We need corner posts for the cabinet of a vacuum coater: four a machine, 160 a year, and the same post in every corner.

Heights run up from the post's foot. A castor plate bears on it at 0 and a deck plate at 920. Both have an M8 hole on the post's axis; the screw enters the post by 15 mm below and 14 mm above. The castor swivels about an axis 20 mm inward of the post's axis both ways, and its wheel trails by 45 mm. Horizontal rails of 40 x 40 slotted bar, slot 8, butt against two neighbouring sides, flush with both ends. Bought brackets for that bar take M6 screws on the sides' middle lines, at 64 and 856. Panels, door hinges and rack bars take M5 screws on the same lines, at heights that differ from corner to corner. One post also takes an M5 stud for the door's earth lead, and the side panels are earthed through their screws, so the posts are part of the protective earth.

Allow 191 kg for the cabinet and what it carries. On an uneven floor two diagonal posts may carry all of it. The posts stay visible in a dry laboratory.

One post has to serve four corners whose screws sit at different heights. Drilled holes would make four different parts, so the post is slotted bar with a slot down the middle of every side. Hammer nuts then go in wherever a bracket, panel or hinge needs one.

The section is light 40 x 40 profile in 6063-T6, which matches the rails, so the joints are flush. The slots are 8.2 mm wide at the mouth, with lips 4.5 mm thick beside it for the nuts to pull on. At 160 a year, stock bar sawn to 920 mm needs no tooling of its own.

The profile's central hole, 6.8 mm, is the core size for M8. Both ends are tapped there, 20 mm deep, which takes the 15 and 14 mm of screw.

Strength doesn't decide the section: 191 x 9.81 / 2 = 937 N on about 520 mm² at the tapped ends is 1.8 MPa. The wheel can stand 28.3 + 45 = 73.3 mm off the post's axis. If the post took that moment alone, bending would add 937 x 73.3 x 27 / 83 000 = 22 MPa, with 83 000 mm⁴ for the section and 27 mm to its outermost corner. Together that is 24 MPa, and 6063-T6 yields at about 170. The bar is powder-coated because it stays in view. The coat insulates, so the slots are masked for it, here and on the rails: the hammer nuts must pull on bare metal to carry the earth.

CAD program (CadQuery, mm):

```python
"""Post."""

import cadquery as cq

CORE = {3: 2.5, 4: 3.3, 5: 4.2, 6: 5, 8: 6.8, 10: 8.5, 12: 10.2}
FRAME_H = 920
BAR = 40
SLOT_LIP, POST_THREAD = 4.5, 20


def bore(d, z0, z1):
    return cq.Workplane("XY", origin=(0, 0, z0)).circle(d / 2).extrude(z1 - z0)


def slotted_bar(length):
    """Light profile 40 x 40, slot 8, along z."""
    face = BAR / 2
    half = [(4.1, face), (4.1, face - SLOT_LIP), (6.5, face - SLOT_LIP), (6.5, face - 2), (10.3, face - 2), (10.3, 11.8), (4.8, 6.3)]
    bar = (
        cq.Workplane("XY")
        .rect(BAR, BAR)
        .extrude(length)
        .edges("|Z")
        .fillet(3)
        .faces(">Z")
        .workplane()
        .hole(CORE[8])
        .rarray(30, 30, 2, 2)
        .rect(6.4, 6.4)
        .cutThruAll()
    )
    slot = cq.Workplane("XY").polyline([(-x, y) for x, y in half] + half[::-1]).close().extrude(length)
    for angle in (0, 90, 180, 270):
        bar = bar.cut(slot.rotate((0, 0, 0), (0, 0, 1), angle))
    return bar


result = (
    slotted_bar(FRAME_H)
    .cut(bore(8, 0, POST_THREAD))
    .cut(bore(8, FRAME_H - POST_THREAD, FRAME_H))
)
```
